Inside a wooden toy robot, a motor carries the floor in a groove low on its case and needs a second hold higher up, or it tilts when someone leans on the winding knob. Design that hold.

Take the motor's centre as origin, x to the side and y to the rear. The motor's neck measures 13 mm in x and 18 mm in y; a ledge under it supports the part, and 2.5 mm of neck stands above the ledge. Side panels have inner faces at x = ±18.5, each with a slot 5 mm long and 2.65 high, centred at y = 0. The back panel's inner face is at y = 13.5 and the chest's at y = -15.

Two legs pass through beside the neck, within x = 6.6 to 9.1 on each side, and swing within y = ±3.7. The part goes on from above, by hand, before the side panels are pressed on from left and right.

The worst push is 14 N sideways, from 10 N on the knob; winding adds at most 5 N fore and aft. Quantity: 50,000 a year.

A flat ring round the neck, tabbed into both sides, is enough, so it's laser-cut from 2.5 mm plywood and ends flush with the neck's top.

The pocket is 13.15 × 18.15 mm: 0.15 mm of play lets a child slide it on, and the motor can hardly tilt. A round-ended window, 29 × 9.4 mm, crosses the pocket for the legs and leaves 1 mm in front of and behind their swing.

The outline follows these openings. It slopes from 7.5 mm wide at the sides to the front and rear edges at y = ±12.8, which keeps at least about 3.5 mm of wood everywhere and clears the back panel by 0.7 mm.

The sideways push enters at two places, about 6.9 mm either side of the tab. At the window's end, 7 N × 6.9 mm on a section 4 mm wide and 2.5 thick gives 7 MPa. The tabs are 5.1 mm wide and grip in the 5 mm slots.

The model, in OpenSCAD:

```openscad
// Motor retainer. It keeps the motor upright and takes the winding torque; the floor carries the torso

$fn = 96;

PLY = 2.5;
GRIP = 0.1;  // tab over slot, with the kerf set by a trial cut in each lot of sheet
LEAD = 0.3;  // lead-in of the tabs
SIDE_X = 18.5;  // inner face of a side
RETAINER_RIM = 3.8;
SHELF_TAB = 5;
SHANK_WINDOW = [29, 9.4];
POCKET_PLAY = 0.15;  // round the motor
CASE_X = 6.5;
CASE_NECK = 9;
POCKET_W = 2 * CASE_X + POCKET_PLAY;
EPS = 0.01;

// A tab for a slot of that width; it stands on the origin and points along +y.
// Its root reaches EPS into the plate.
module tab(width, length = PLY) {
    half = (width + GRIP) / 2;
    polygon([
        [-half, -EPS], [half, -EPS],
        [half, length - LEAD], [half - LEAD, length],
        [LEAD - half, length], [-half, length - LEAD]
    ]);
}

module slot_overall(size) {
    hull()
        for (side = [-1, 1])
            translate([side * (size[0] - size[1]) / 2, 0])
                circle(d = size[1]);
}

module outline() {
    x_side = SIDE_X;
    y_side = SHELF_TAB / 2 + PLY / 2;
    x_end = POCKET_W / 2 + RETAINER_RIM / 4;
    y_end = CASE_NECK + RETAINER_RIM;
    polygon([
        [x_side, y_side], [x_end, y_end], [-x_end, y_end], [-x_side, y_side],
        [-x_side, -y_side], [-x_end, -y_end], [x_end, -y_end], [x_side, -y_side]
    ]);
    for (side = [-1, 1])
        translate([side * SIDE_X, 0])
            rotate(-side * 90)
                tab(SHELF_TAB);
}

module retainer() {
    linear_extrude(height = PLY)
        difference() {
            outline();
            square([POCKET_W, 2 * CASE_NECK + POCKET_PLAY], center = true);
            slot_overall(SHANK_WINDOW);
        }
}

retainer();
```
